Under a drone, a tow rod swings fore and aft on a hinge that must hang 64 mm below a mount plate, so that the rod clears the propellers. The plate has two M4 clearance holes, 32 mm apart along the flight direction and centred over the hinge. The swinging block is 26 mm wide over its bushes and turns on a sleeve 26.2 mm long, clamped by an M4 cross screw; at 40° ahead and 90° aft its stop faces land on a flat that this part must offer 12 mm above the hinge's axis; the forward one bears only 8.2 mm ahead of that axis. Allow 11 N m at a stop, in any direction, together with 149 N of pull along the rod; mass counts, spray is constant, and 150 are made a year.

The drop to the hinge makes this a column: a flange above, a fork below. I mill it from 6061 and anodise it, since one solid piece has no joint to work loose.

The fork is slotted 26.2 mm wide, up to the stop flat. Each ear is 2.9 mm thick; the forward stop and the pull load each with (11,000 / 8.2 + 149) / 2 = 745 N, or 745 / 40 mm² = 19 MPa beside the 4.2 mm screw hole.

Two 16 mm holes through the 18 × 32 mm column save mass where it works least. Fore and aft, 16 mm of width is left; at the upper hole, 44 mm above the hinge, that gives (11,000 + 149 × 44) / 864 = 20 MPa. Fillets of 6 mm lead into the flange, which is 42 × 32 mm and 8 mm thick, enough to hold tapped M4 threads. In a sideways load the screws pull against half its width: (11,000 + 149 × 64) / 16 = 1,280 N, shared by two.

The model, in build123d:

```python
"""Yoke."""

from build123d import *

BUSH_T = 1
END_PLAY = 0.2
MOUNT_PIVOT_BORE = 4.2
CROSS_W = 24
YOKE_GAP = CROSS_W + END_PLAY + 2 * BUSH_T
YOKE_FLOOR, YOKE_H, YOKE_FLANGE = CROSS_W / 2, 64, 8  # so high that the rod, laid level and bowed against its stop, passes under the propellers
YOKE_W, YOKE_HOLE_D, YOKE_HOLE_Z = 32, 16, (24, 44)  # the holes lighten it
YOKE_L, YOKE_R, YOKE_FILLET, YOKE_SCREW = 42, 9, 6, 16
FAR = 100  # beyond any wall
HANGING = (Align.CENTER, Align.CENTER, Align.MAX)


def yoke_outline():
    column = YOKE_H - YOKE_FLANGE
    with BuildSketch() as outline:
        Circle(YOKE_R)
        Rectangle(2 * YOKE_R, column, align=(Align.CENTER, Align.MIN))
        with Locations((0, column)):
            Rectangle(YOKE_L, YOKE_FLANGE, align=(Align.CENTER, Align.MIN))
        fillet(outline.vertices().filter_by(lambda v: abs(v.Y - column) < 0.1 and abs(v.X) < YOKE_R + 1), YOKE_FILLET)
    return outline.sketch


with BuildPart() as yoke:
    extrude(Plane.XZ * yoke_outline(), amount=YOKE_W / 2, both=True)
    with Locations((0, 0, YOKE_FLOOR)):
        Box(FAR, YOKE_GAP, FAR, align=HANGING, mode=Mode.SUBTRACT)
    with Locations(Plane.XZ):
        Hole(MOUNT_PIVOT_BORE / 2)
    with Locations(*[Plane.YZ.shift_origin((0, 0, z)) for z in YOKE_HOLE_Z]):
        Hole(YOKE_HOLE_D / 2)
    with GridLocations(2 * YOKE_SCREW, 0, 2, 1):
        Hole(4 / 2)

result = yoke.part
```
